Between uses the spout of a reagent dispenser must be closed against drips and drying. Heights are from the end of its downward-pointing tube.

- Tube: FEP, 5 mm outside.
- Nozzle below it: 3.7 mm at 0, tapering to 2.3 mm at -6. It must not be pressed or bent.
- The spout's cover ends at +13.5; stay below it.
- A silicone tether, 1 mm thick with a 9.8 mm hole that stretches, keeps the cap from being lost. Its ring lies at +7.5 to +8.5.
- Pulled off and pushed on with two fingers at 5 to 10 N, often without looking.
- Contact with reagents of pH 4 to 11 and ethanol; steam at 121 °C.
- 10,000 a year.

The cap seals on the tube and, once on, leaves the thin nozzle alone. Its socket is 4.75 mm, so the 5 mm tube stretches it by about 5%. Only 3 mm of length grips, to keep the pull light; the force is to be tested. Above that the bore widens to 5.6 mm at +4, 7 mm at +9 and 8 mm at the mouth. The nozzle enters it 6 mm ahead of the tube: with a narrow bore under a 9 mm funnel, a cap pushed on without looking, more than about 1.1 mm off centre, would press the nozzle sideways. Here, with the cap held straight, the tube touches first up to 1.5 mm off centre, and the nozzle keeps at least 0.2 mm of room. One plain cone from the socket to the same mouth would leave it only 0.05 mm, which is finer than rubber is moulded. Further off the nozzle is still touched, and that stays a weak spot. Below, a tapered pocket clears the nozzle by at least 0.1 mm all round.

FKM rubber gives the stretch and stands these reagents and steam. It is moulded, with a core for the socket and two jaws for the tether's groove.

That groove is 10.2 mm across and 1.1 mm wide, so the tether's ring sits in it slightly stretched. The 16 mm flange above it gives the fingers an edge to pull on and ends at +10.5. The body has eight flutes and narrows toward its closed end.

The model, in CadQuery:

```python
"""Tip cap. z = 0 is its closed end, 9 mm below the end of the tube; CAP_Z, TIP_Z and TETHER_Z are heights in the whole dispenser."""

from math import cos, radians, sin
import cadquery as cq

LEAD_IN = 0.3
TUBE_D = 5
TIP_Z = 17
NOZZLE_D = 3.7
NOZZLE_TIP = 2.3
CAP_Z, CAP_H, CAP_R, CAP_FLANGE_T, CAP_MOUTH_R = 8, 19.5, 8, 2, 4
CAP_THROAT_R, CAP_FUNNEL_H = 3.5, 1.5  # an off-centre tube touches the bore before the nozzle ahead of it does
CAP_BODY_R, CAP_WAIST_R, CAP_END_R, CAP_FLUTES = 6.1, 5.3, 3, 8
CAP_NECK_R = 5.1
CAP_SOCKET = 4.75
CAP_SEAT = 3
TETHER_T = 1
TETHER_Z = CAP_Z + CAP_H - CAP_FLANGE_T - TETHER_T


def polar(r, angle):
    return r * cos(radians(angle)), r * sin(radians(angle))


def fluted(r, z, depth):
    """A ring of shallow flutes between crests at this radius; one flute faces -y."""
    step = 360 / CAP_FLUTES
    middle_r = r * cos(radians(step / 2)) - depth
    ring = cq.Workplane("XY", origin=(0, 0, z)).moveTo(*polar(r, step / 2 - 90))
    for k in range(1, CAP_FLUTES + 1):
        ring = ring.threePointArc(polar(middle_r, step * k - 90), polar(r, step * (k + 0.5) - 90))
    return ring.close().val()


neck, floor, socket = TETHER_Z - CAP_Z - 0.1, TIP_Z - CAP_Z, CAP_SOCKET / 2

body = cq.Solid.makeLoft([fluted(r, z, r / 16) for r, z in ((CAP_END_R, 0), (CAP_WAIST_R, neck / 2), (CAP_BODY_R, neck))])

flange = (
    cq.Workplane("XZ")
    .polyline([(0, neck), (CAP_NECK_R, neck), (CAP_NECK_R, CAP_H - CAP_FLANGE_T), (CAP_R, CAP_H - CAP_FLANGE_T),
               (CAP_R, CAP_H - 0.6), (CAP_R - 0.6, CAP_H), (0, CAP_H)])
    .close()
    .revolve(360, (0, 0, 0), (0, 1, 0))
)

bore = (
    cq.Workplane("XZ")
    .polyline([(0, 1.5), (NOZZLE_TIP / 2 + 0.1, 1.5), (NOZZLE_D / 2 + 0.1, floor), (socket, floor),
               (socket, floor + CAP_SEAT), (TUBE_D / 2 + LEAD_IN, floor + CAP_SEAT + 1),
               (CAP_THROAT_R, CAP_H - CAP_FUNNEL_H), (CAP_MOUTH_R, CAP_H), (0, CAP_H)])
    .close()
    .revolve(360, (0, 0, 0), (0, 1, 0))
)

result = cq.Workplane(obj=body).union(flange).cut(bore)
```
